A glass code disc must turn with a motor shaft, true to its axis. Design the hub between them. It also clamps the inner ring of the shaft's rear bearing.

Datum: the bearing's rear face, heights rearward.
- Shaft tail: 7.98 mm across, ending at 3.2, with an M3 thread in its end. The 10 mm journal before it stops 0.2 mm short of the datum, inside the bearing ring.
- Bearing ring: 10 mm bore, face 15.1 mm across.
- Disc: 26 mm across, 9 mm bore, 1 mm thick, front face at 4.6. It is shifted by up to 0.1 mm while its track is centred, then fixed.
- Fixed opening round the hub: 14.4 mm.
- Circuit board at 8; an M3 pan head is 2.4 mm high.
- Axial shaft load 98 N; angular acceleration up to 46,000 rad/s²; 5,000 rpm.
- Quantity: 100,000 a year.

Everything here is round and short, so the hub is turned from 6061-T6 bar. Aluminium is light and quick to cut.

A socket 8 mm across and 3.5 mm deep fits over the tail with 0.02 mm of play. The shaft ends 0.3 mm short of its floor. The screw therefore pulls the hub's front face onto the bearing ring and never bottoms on the shaft.

The body is 13 mm across, which covers the ring's inner part and still clears the opening by 0.7 mm a side. At height 4.6 it steps down to an 8.8 mm pilot. The step gives the glass a seat 2 mm wide, and the pilot leaves the 0.1 mm a side for centring before the disc is bonded.

The screw head sits in a well 6.5 mm across and 1.2 mm deep, on a 1.5 mm floor. Its top comes to 7.4 mm, which is 0.6 mm under the board.

The model, in OpenSCAD:

```openscad
// Encoder hub.

$fn = 96;
eps = 0.01;

FRAME_L = 69.5;
EDGE_BREAK = 0.3;
CLEARANCE = [[2, 2.4], [2.5, 2.9], [3, 3.4]];
HUB_SCREW_D = 3;
BRACKET_T = 4.5;
BRACKET_END = FRAME_L + BRACKET_T;
TAIL_END_D = 8;
CODE_DISC_BORE = 9;
CODE_DISC_T = 1;
CENTRING = 0.1;  // a side: room to centre the disc's track on the axis of rotation
ENCODER_HUB_D = 13;
HUB_SOCKET_L = 3.5;
HUB_SEAT = 5;  // of the centre screw
HUB_WELL_D = 6.5;
HUB_L = 6.2;
HOUSING_H = 8;
DETECTOR_T = 0.9;
DETECTOR_GAP = 1.5;  // it reads from 1 to 2, and 0.4 off its track
ENCODER_BOARD_AT = BRACKET_END + HOUSING_H;
CODE_DISC_AT = ENCODER_BOARD_AT - DETECTOR_T - DETECTOR_GAP - CODE_DISC_T;

HUB_SHOULDER = CODE_DISC_AT - BRACKET_END;
HUB_PILOT_R = CODE_DISC_BORE / 2 - CENTRING;

rim = ENCODER_HUB_D / 2;
socket = TAIL_END_D / 2;
edge = EDGE_BREAK;
outside = [
    [rim - edge, 0],
    [rim, edge],
    [rim, HUB_SHOULDER],
    [HUB_PILOT_R, HUB_SHOULDER],
    [HUB_PILOT_R, HUB_L - edge],
    [HUB_PILOT_R - edge, HUB_L]
];

module hub() {
    difference() {
        rotate_extrude()
            polygon(concat(
                [[0, HUB_SOCKET_L], [socket, HUB_SOCKET_L], [socket, edge], [socket + edge, 0]],
                outside,
                [[0, HUB_L]]
            ));
        translate([0, 0, -eps])
            cylinder(h = HUB_L + 2 * eps, d = lookup(HUB_SCREW_D, CLEARANCE));
        translate([0, 0, HUB_SEAT])
            cylinder(h = HUB_L - HUB_SEAT + eps, d = HUB_WELL_D);
    }
}

hub();
```
